- Job: closes one end of the channel in which a print head's jet modules stand, so that sand and binder mist stay out.
- Datum: the centreline of the channel's underside, at its end face.
- End face: 58 mm wide and 145 high; the hollow inside is 42 wide and open at the top, where a separate lid lies on it. Toward the beam, at heights from 66 to 99 mm, a solid foot of the channel reaches 64 mm from the centreline; its end is flush with this face.
- M4 threads, 10 deep, 25 mm to either side, at heights of 22 and 122 mm.
- The channel leans by 8°. The sand's surface is 7 mm below the datum and only 2.5 mm below the underside's level at 32 mm toward the beam.
- The beam's wall passes 34 mm from the centreline at the top edge, and farther off lower down.
- 80 a year, two to a head.

It is a flat cover without load, so it is laser-cut from 3 mm aluminium 5052 and painted.

The sand decides the lower edge. To the sides the plate stands 3 mm over the channel and covers the joint, except at the foot, where it lies flat on solid metal. The same 3 mm below would put its corner into the sand, because the leaning channel leaves only 2.5 mm there. So the plate ends level with the underside, and a 2 mm corner radius brings the gap to about 2.8 mm.

The upper edge is level with the channel at 145 mm, so the lid lies flat across both. At 64 mm wide, the plate clears the beam by 2 mm at the top.

Four 4.5 mm holes take M4 screws into the channel's walls. The plate is the same either way round, so one piece serves both ends.

The model, in CadQuery:

```python
"""Carrier cap."""

import cadquery as cq

CLEAR = {3: 3.4, 4: 4.5, 5: 5.5, 6: 6.6, 8: 9, 10: 11, 12: 13.5, 16: 17.5}
SIDES = (-1, 1)

THICK = 3.04
CARRIER_HALF = 29
CARRIER_WALL = 8
CARRIER_HIGH = 145
CARRIER_IN = CARRIER_HALF - CARRIER_WALL
CARRIER_CAP_SCREWS = [(side * (CARRIER_IN + CARRIER_WALL / 2), z) for side in SIDES for z in (22, 122)]

result = (
    cq.Workplane("XY")
    .box(2 * (CARRIER_HALF + 3), CARRIER_HIGH, THICK, centered=(True, False, False))
    .edges("|Z")
    .fillet(2)
    .cut(cq.Workplane("XY").pushPoints(CARRIER_CAP_SCREWS).circle(CLEAR[4] / 2).extrude(THICK))
)
```
